Each drive wheel of our cleaning robot needs a support under the chassis, two per robot and 400 a year. Datum: floor under the axle's middle, x outward, y rearward. Overhead are two cross tubes, 20 wide, centred at y ±85, undersides at z 243. The wheel is a hub motor, 165 × 55, with its inner face at x 197. Its fixed axle, at z 82.5, is 16 mm with flats 13 apart. It bears against the support at x 188 and runs 26 mm inward, for washer and nut. Between the two supports swings a squeegee arm, 360 wide. It pivots at y −55, z 125 on 8 mm shoulder screws in plain bushes of 10 mm outside diameter. Worst loads at the tyre are 820 N upward, with the whole filled robot on two wheels, and 410 N sideways. The motor's torque peaks at 30 N m. Expect water and detergent.

The load hangs from two tubes and enters at one axle, so the part is a wide plate with its top folded into a channel. It is laser cut from 6 mm mild steel, folded twice, welded under both tubes and powder coated. The channel is 73 mm high with sides 50 deep, and below it only the flat web goes on to the axle.

The wheel's middle lies 39.5 mm outside the web. At axle height the moment is 820 × 0.0395 + 410 × 0.0825 = 66 N m. Across 98 mm of net width this gives about 113 MPa, half the yield.

The axle hole has flats too, 13.3 apart, which stop the axle from turning. At 30 N m they alone would see about 170 MPa of mean pressure, so the tightened nut should share the torque.

There are bush holes at both y −55 and y +55. Turned half round, the same piece then serves the other side. Cut by laser at 10 mm and then coated, these holes would not fit the bushes: 0.08 mm of powder alone narrows them by 0.16 mm. They are drawn and cut at 9.7 mm, which leaves 0.3 mm for the reamer. After welding, the one at y −55 is reamed to 10 H7 and plugged during coating; the other takes no bush and is coated with the rest, or it would rust. The web is masked under the axle's shoulder and washer too, since powder there would creep and slacken the nut. Once the nut is tight, wax seals the bare steel left round shoulder, washer and bush.

CAD program (build123d, mm):

```python
"""Wheel tower."""

from functools import cache
from itertools import pairwise
from build123d import *

SEAM = 263
RAIL_H = 40
CROSS_W = 20
CROSS_Y = (-470, -350, -85, 85)
FRAME_LOW = SEAM - RAIL_H / 2
HEAVY = 6
TOWER_X = 188
WHEEL_D = 165
AXLE_Z = WHEEL_D / 2
AXLE_D = 16
AXLE_FLATS = 13
BUSH_D = 10
REAMING = 0.3  # left in the bush holes by the laser; after welding, the one that takes a bush is reamed to 10 H7
ARM_Y = -55
ARM_Z = 125
LEFT, RIGHT, AFT, FORE, UP, DOWN = (Vector(v) for v in ((1, 0, 0), (-1, 0, 0), (0, 1, 0), (0, -1, 0), (0, 0, 1), (0, 0, -1)))
HANGING = (Align.CENTER, Align.CENTER, Align.MAX)
CUT = Mode.SUBTRACT


def at(point, out=UP, along=None):
    """A place whose z points out, and whose x lies along the given way."""
    return Location(Plane(point, x_dir=along, z_dir=out))


def below(places, depth):
    return [place * Pos(0, 0, -depth) for place in places]


def grid(place, dx, dy=0):
    return [place * Pos(x, y) for y in sorted({-dy / 2, dy / 2}) for x in sorted({-dx / 2, dx / 2})]


def symmetric(points):
    return [*points, *((-x, y) for x, y in reversed(points))]


def outline(plane, points, r=0):
    with BuildSketch(plane) as sketch:
        Polygon(*points, align=None)
        if r:
            fillet(sketch.vertices(), r)
    return sketch.sketch


def drill(places, d, depth, start=-1):
    """Holes down the z of each place, in the part that is being built."""
    with Locations(*below(places, start)):
        Cylinder(d / 2, depth - start, align=HANGING, mode=CUT)


def folded(plane, points, t, r=None):
    """Section of a folded sheet: points are the corners of one face, the metal lies on their left, r is the inside radius."""
    r, face = r or t, [Vector(p) for p in points]
    ways = [(b - a).normalized() for a, b in pairwise(face)]
    left = [Vector(-w.Y, w.X) for w in ways]
    back = [face[0] + left[0] * t, *(p + (m + n) * (t / (1 + m.dot(n))) for p, (m, n) in zip(face[1:], pairwise(left))), face[-1] + left[-1] * t]
    with BuildSketch(plane) as sketch:
        Polygon(*face, *reversed(back), align=None)
        for p, q, (u, v) in zip(face[1:], back[1:], pairwise(ways)):
            for corner, radius in zip((q, p) if u.cross(v).Z > 0 else (p, q), (r, r + t)):
                fillet(sketch.vertices().sort_by_distance(corner)[0], radius)
    return sketch.sketch


HOME = Location()
TOWERS = [HOME, Rot(0, 0, 180)]
WHEELS = [tower * at((TOWER_X, 0, AXLE_Z), LEFT, AFT) for tower in TOWERS]


@cache
def make_wheel_tower():
    reach, shoulder = CROSS_Y[3] + CROSS_W / 2, 170
    edge = reach - 2 * HEAVY - 2
    with BuildPart() as part:
        extrude(folded(Plane.XY.offset(shoulder), [(TOWER_X - 50, -reach), (TOWER_X, -reach), (TOWER_X, reach), (TOWER_X - 50, reach)], HEAVY), FRAME_LOW - shoulder)
        extrude(outline(Plane.YZ.offset(TOWER_X), symmetric([(edge, shoulder + 20), (edge, 110), (30, AXLE_Z - 28)]), 8), -HEAVY)
        with BuildSketch(Plane(WHEELS[0])):  # the axle's flats take the motor's torque
            Circle(AXLE_D / 2 + 0.15)
            Rectangle(AXLE_FLATS + 0.3, 2 * AXLE_D, mode=Mode.INTERSECT)
        extrude(amount=-HEAVY, mode=CUT)  # both faces are masked round it for coating
        drill(grid(at((TOWER_X, 0, ARM_Z), LEFT, AFT), 2 * ARM_Y), BUSH_D - REAMING, HEAVY)
    return part.part


result = make_wheel_tower()
```
